- Anchors a toggle latch to the front of a sandblast cabinet. The latch pulls a side door onto its foam seal.
- Datum: the lever's pivot axis, which is upright, 10.5 mm off the panel. The door lies to the right.
- Lever: 24 mm wide, on a 4 mm rivet. Shut, it points left and must lie on the panel itself, from close beside the pivot outward.
- Panel: two holes for M4 screws, 4 mm right of the pivot, 24 mm above and below it.
- Adjustment: the pivot must shift at least 2 mm left to tighten the seal and 10 mm right to slacken it.
- Load: the hook pulls to the right with 100 N when shut, and about 130 N as it passes dead centre.
- Opened and shut by hand, in workshop dust.
- Quantity: 3,000 a year.

The base must hold a pivot against 130 N, let it shift, and still leave the panel free under the lever. That last point gives its U shape: the lever drops between two arms and rests on the panel.

It is one piece of 1.5 mm DC01 steel, laser cut, bent and zinc plated, since the pivot would rub paint off.

An ear is folded up from each arm. The ears stand 25 mm apart, which gives the 24 mm lever 0.5 mm on either side, and their holes are 4.2 mm for the 4 mm rivet. They are 14 mm wide along the pull, so each is loaded on edge: 65 N × 7.5 mm / (1.5 × 14² / 6) = 10 MPa at the root.

Two slots, 17 × 4.5 mm, lie along the pull. They allow 2.25 mm of tightening and 10.25 mm of slackening. Only friction holds this setting. At a coefficient of 0.15 each screw must clamp with 130 / (2 × 0.15) = 430 N, which is little for an M4.

CAD program (FreeCAD, mm):

```python
"""Latch base.

x points right, y up and z off the panel. The lever's pivot axis is at x = 0, z = 9;
z = 0 is the outer face of the sheet, 1.5 off the panel.
"""

import math

import FreeCAD as App
import Part
from FreeCAD import Vector

HEAVY = 1.5
CLEAR = {4: 4.5, 5: 6, 6: 7.5}  # clearance holes by screw size; this part uses only M4
LATCH_PIN = 4
PIVOT_H = 10.5
LEVER_W = 24
LEVER_PLAY = 0.5
CHEEK_R = 4.5
LATCH_BOLT = 24


def line(a, b):
    return Part.LineSegment(Vector(*a), Vector(*b)).toShape()


def arc(a, m, b):
    return Part.Arc(Vector(*a), Vector(*m), Vector(*b)).toShape()


def prism(edges, direction):
    return Part.Face(Part.Wire(edges)).extrude(direction)


def slot(length, width, y):
    """A slot along x through the sheet, centred at (0, y)."""
    r = width / 2
    x = length / 2 - r
    z = -HEAVY - 1
    return prism([
        line((-x, y - r, z), (x, y - r, z)),
        arc((x, y - r, z), (x + r, y, z), (x, y + r, z)),
        line((x, y + r, z), (-x, y + r, z)),
        arc((-x, y + r, z), (-x - r, y, z), (-x, y - r, z)),
    ], Vector(0, 0, HEAVY + 2))


arm, edge = LEVER_W / 2 + LEVER_PLAY + 2 * HEAVY, LATCH_BOLT + 7.5
k = math.sqrt(0.5)

# Half of the flat, on the +y side
half = prism([
    line((9, 0, 0), (9, arm, 0)),
    line((9, arm, 0), (-13, arm, 0)),
    arc((-13, arm, 0), (-21, (arm + edge) / 2, 0), (-13, edge, 0)),
    line((-13, edge, 0), (3, edge, 0)),
    arc((3, edge, 0), (3 + 14 * k, edge - 14 + 14 * k, 0), (17, edge - 14, 0)),
    line((17, edge - 14, 0), (17, 0, 0)),
    line((17, 0, 0), (9, 0, 0)),
], Vector(0, 0, -HEAVY))
# these set the squeeze of the door's seal
half = half.cut(slot(17, CLEAR[4], LATCH_BOLT))

# Ear with its bend, drawn from the side
top = PIVOT_H + CHEEK_R - HEAVY
inner, outer = HEAVY, 2 * HEAVY
ear = prism([
    line((-7, arm, -HEAVY), (-7, arm, 0)),
    arc((-7, arm, 0), (-7, arm - inner * k, HEAVY - inner * k), (-7, arm - inner, HEAVY)),
    line((-7, arm - inner, HEAVY), (-7, arm - inner, top)),
    line((-7, arm - inner, top), (-7, arm - outer, top)),
    line((-7, arm - outer, top), (-7, arm - outer, HEAVY)),
    arc((-7, arm - outer, HEAVY), (-7, arm - outer * k, HEAVY - outer * k), (-7, arm, -HEAVY)),
], Vector(14, 0, 0))
corners = [e for e in ear.Edges
           if abs(e.CenterOfMass.z - top) < 0.01 and abs(abs(e.CenterOfMass.x) - 7) < 0.01]
ear = ear.makeFillet(6, corners)
ear = ear.cut(Part.makeCylinder((LATCH_PIN + 0.2) / 2, 16,
                                Vector(0, arm - inner - 8, PIVOT_H - HEAVY), Vector(0, 1, 0)))

half = half.fuse(ear)
base = half.fuse(half.mirror(Vector(0, 0, 0), Vector(0, 1, 0))).removeSplitter()

result = base
Part.show(result)
```
